- Closes the front of a drone's flat frame and carries the nose box.
- Datum: middle of the lower edge of its front face.
- Two aluminium decks, 2.5 mm thick, lie above and below it, 80 mm apart. Both are fixed at 36 and 108 mm to either side, 10 mm behind the front face. The lower deck stays on for good; the upper one comes off for repairs.
- The nose box stands against the front face, on M5 screws with nuts: 75 mm out at 15 mm height, and 97 mm out at 44 mm. It weighs under 2 kg, with its centre about 150 mm ahead, and sees 2 g on landing.
- Cables pass through a grommet for a 20 mm hole, in the middle at 30 mm height.
- Six more beams, four of them shorter and all with other holes, stand between the same decks.
- 3,000 craft a year.

Seven beams fill the same 80 mm gap, so one extruded section for all is worth its die. This beam is then only a 296 mm length of 6063, sawn, drilled and tapped in a jig, tumbled and anodised.

The section is a channel, 18 mm wide, with its flat back forward for the nose box. The two flanges differ because the decks are fixed differently. The lower one is 3 mm thick and takes 4 mm rivets, as that deck never comes off. The upper one is 6 mm thick and tapped M4: over eight turns of thread, which stand repeated opening and need no loose nuts.

The web is 2 mm. The nose pulls with 2 kg x 2 g x 0.15 m = 5.9 N m. Over the 29 mm between the screw rows that is about 200 N, shared by two screws, and their nuts spread it behind the web. The 20 mm grommet hole lies in the middle, between the inner nose screws.

The model, in CadQuery:

```python
"""Front beam."""

import cadquery as cq

CLEAR = {3: 3.4, 4: 4.5, 5: 5.5, 6: 6.6, 10: 10.5, 12: 12.5}
RIVET_HOLE = {4: 4.2, 5: 5.2}
BOTH = (-1, 1)
ARM_Z = 503
FRAME_H = 80
FLOOR_Z = ARM_Z - FRAME_H / 2
BEAM_W, BEAM_WEB, BEAM_FLANGE, BEAM_TOP, BEAM_LINE = 18, 2, 3, 6, 10
LONG_BEAM = (296, (-108, -36, 36, 108))
GROMMET_D = 20
NOSE_SCREWS = [(side * y, z) for side in BOTH for y, z in ((75, 478), (97, 507))]
GROMMET_Z = 493


def channel(width, height, web, flange, top):
    """Corners across a channel whose web's back lies on y = 0."""
    return [(0, 0), (width, 0), (width, flange), (web, flange), (web, height - top), (width, height - top), (width, height), (0, height)]


BEAM_SECTION = channel(BEAM_W, FRAME_H, BEAM_WEB, BEAM_FLANGE, BEAM_TOP)


def beam_holes(beam, web=()):
    """Rivet holes below, tapped holes above, and holes (x, height over the ground, diameter) in the web."""
    line = [(x, BEAM_LINE) for x in beam[1]]
    rivets = cq.Workplane("XY").pushPoints(line).circle(RIVET_HOLE[4] / 2).extrude(BEAM_FLANGE)
    threads = cq.Workplane("XY", origin=(0, 0, FRAME_H - BEAM_TOP)).pushPoints(line).circle(4 / 2).extrude(BEAM_TOP)
    holes = [rivets, threads]
    for x, z, d in web:
        holes.append(cq.Workplane("XZ").center(x, z - FLOOR_Z).circle(d / 2).extrude(-BEAM_WEB))
    return holes


FRONT_BEAM_HOLES = beam_holes(LONG_BEAM, [(0, GROMMET_Z, GROMMET_D), *((y, z, CLEAR[5]) for y, z in NOSE_SCREWS)])

size = LONG_BEAM

result = cq.Workplane("YZ", origin=(-size[0] / 2, 0, 0)).polyline(BEAM_SECTION).close().extrude(size[0])
for hole in FRONT_BEAM_HOLES:
    result = result.cut(hole)
```
